A hamster cage has a wire door in its roof, and two catches keep it shut. Each turns by hand on a seat in the stiff, brittle roof. The datum is the centre of the seat's top face.

- Seat: 8.8 mm across, with a 5.2 mm hole 8.1 mm deep; below that, a 6.8 mm bore with 3.2 mm of depth for whatever holds the catch in.
- Door wire: 2.5 mm thick, its centre 7.5 mm in front, its top 0.2 mm below the seat.
- Recess wall: 6.3 mm behind the centre at the height of the seat, rising to the roof.
- Roof surface: 3.8 mm above the seat, starting about 9.5 mm behind the centre. It has a round dimple 13 mm behind, 0.9 mm deep and of 1.6 mm radius.
- Shut, it resists 14 N upward from the wire and does not turn by itself.
- After a quarter turn the door must pass it.
- Daily use for five years; 100,000 a year.

The catch needs a snap fit, a detent and low wear, all in one small moulding, so it is acetal.

Its nose reaches 10.5 mm forward, 1.75 mm past the far side of the wire. At 14 N the 1.5 mm lower wall alone would see 14 × 5 / 3.75 = 19 MPa at the pin. The catch levers on its back edge, 2.8 mm behind the centre, and pulls the pin with 14 × 10.3 / 2.8 = 52 N. The barbs' grip should be tested at that.

The 5 mm pin is split, so it closes through the hole and spreads below. A thin tail, 1.2 mm thick, carries a pip that sits 0.8 mm deep in the dimple and springs out when the catch is turned.

The body is 10 mm wide. Turned by 90°, its side is 5 mm from the centre and the wire's edge 6.25 mm, so the door passes. The catch can turn on to about 97.5°, where its nose meets the recess wall. There a tail 10 mm wide would reach 15 × sin 7.5° + 5 × cos 7.5° = 6.9 mm toward the door and foul the wire, so the tail tapers to 6 mm. The head is cored to keep its walls even.

The model, in CadQuery:

```python
"""Door catch. A tab whose nose turns over the door's far wire; a pip under its springy tail clicks into the roof and keeps it there."""

import cadquery as cq

HOOD_WALL = 2.4
ROOF_Z = 185
FRAME_D = 2.5
RECESS = 9.5
REST_H = 3
HINGE_PLAY = 0.2
LEDGE_Z = ROOF_Z - RECESS
DOOR_Z = LEDGE_Z + REST_H + FRAME_D / 2
CATCH_W = 10  # narrow enough to lie beside the door when it is turned
CATCH_NOSE, CATCH_BACK, CATCH_TAIL, CATCH_WALL, CATCH_T = 10.5, 2.8, 15, 1.5, 1.2  # the tail reaches back over the roof to carry the pip
CATCH_TAIL_W = 6  # the tail tapers, so that the door passes it when the catch is turned to its stop
CATCH_PIN_D, CATCH_BARB, CATCH_TIP, CATCH_PLAY = 5, 0.7, 2.6, 0.1
PIP_Y, PIP_R, PIP_DEPTH = 13, 1.5, 0.8  # under the tail, deeper than the catch can rock in its play
SPLIT = 1.8  # of a snap pin


def rounded(*points):
    """A face through points (x, y) or (x, y, corner radius)."""
    corners = [p[:2] for p in points]
    outline = cq.Sketch().polygon(corners + corners[:1])
    for x, y, *radius in points:
        if radius:
            outline = outline.reset().vertices(cq.selectors.NearestToPointSelector((x, y, 0))).fillet(radius[0])
    return outline.reset()


def slab(plane, outline, half, taper=0.6):
    """An outline drawn out to both sides of a parting plane, with draft."""
    return cq.Workplane(plane).placeSketch(outline).extrude(half, both=True, taper=taper)


def snap_pin(d, length, barb, tip):
    """A split pin along z, with two barbs at its end; the split draws along y."""
    r = d / 2
    sections = [
        cq.Wire.makeEllipse(a, b, cq.Vector(0, 0, length + z), cq.Vector(0, 0, 1), cq.Vector(1, 0, 0))
        for z, a, b in ((0, r + barb, r), (tip / 2, r + barb - 0.4, r - 0.2), (tip, r - 0.7, r - 0.9))
    ]
    barbs = cq.Workplane(obj=cq.Solid.makeLoft(sections))
    slot = (
        cq.Workplane("XZ", origin=(0, 0, length))
        .slot2D(2 * length - 0.4, SPLIT, 90)
        .extrude(d, both=True, taper=-0.6)
    )
    return cq.Workplane("XY").circle(r).extrude(length).union(barbs).cut(slot)


WIRE_ROOM, WIRE_FLOOR = FRAME_D / 2 + HINGE_PLAY, LEDGE_Z - DOOR_Z
TO_ROOF, TO_UNDERSIDE = ROOF_Z - DOOR_Z - WIRE_ROOM, WIRE_FLOOR - HOOD_WALL - WIRE_ROOM

under = TO_ROOF + CATCH_PLAY
top, t = under + CATCH_T, CATCH_WALL
section = rounded((-CATCH_NOSE, 0, 0.5), (CATCH_BACK, 0), (CATCH_BACK, under, 0.6), (CATCH_TAIL, under), (CATCH_TAIL, top, 0.5),
                  (-CATCH_PIN_D, top, 2), (-CATCH_NOSE, t, 0.5))
hollow = rounded((2.8 - CATCH_NOSE, t, 0.4), (CATCH_BACK - t, t, 0.8), (CATCH_BACK - t, top - t, 0.8), (0.5 - CATCH_PIN_D, top - t, 1))

pip = (
    cq.Workplane("XY", origin=(0, PIP_Y, TO_ROOF + PIP_R - PIP_DEPTH))
    .sphere(PIP_R)
    .cut(
        cq.Workplane("XY", origin=(0, PIP_Y, under + 0.3))
        .box(4 * PIP_R, 4 * PIP_R, 2 * PIP_R, centered=(True, True, False))
    )
)
tail_side = (
    cq.Workplane("XY")
    .polyline([(CATCH_W / 2, CATCH_BACK + 0.7), (CATCH_W / 2, CATCH_TAIL), (CATCH_TAIL_W / 2, CATCH_TAIL)])
    .close()
    .extrude(RECESS)
)
pin = (
    snap_pin(CATCH_PIN_D, 0.3 + CATCH_PLAY - TO_UNDERSIDE, CATCH_BARB, CATCH_TIP)
    .rotate((0, 0, 0), (0, 0, 1), 90)
    .rotate((0, 0, 0), (1, 0, 0), 180)
    .translate((0, 0, 0.3))
)
catch = (
    slab("YZ", section, CATCH_W / 2)
    .cut(slab("YZ", hollow, CATCH_W / 2, taper=-0.6))
    .cut(tail_side)
    .cut(tail_side.mirror("YZ"))
    .union(pip)
    .union(pin)
)

result = catch
```
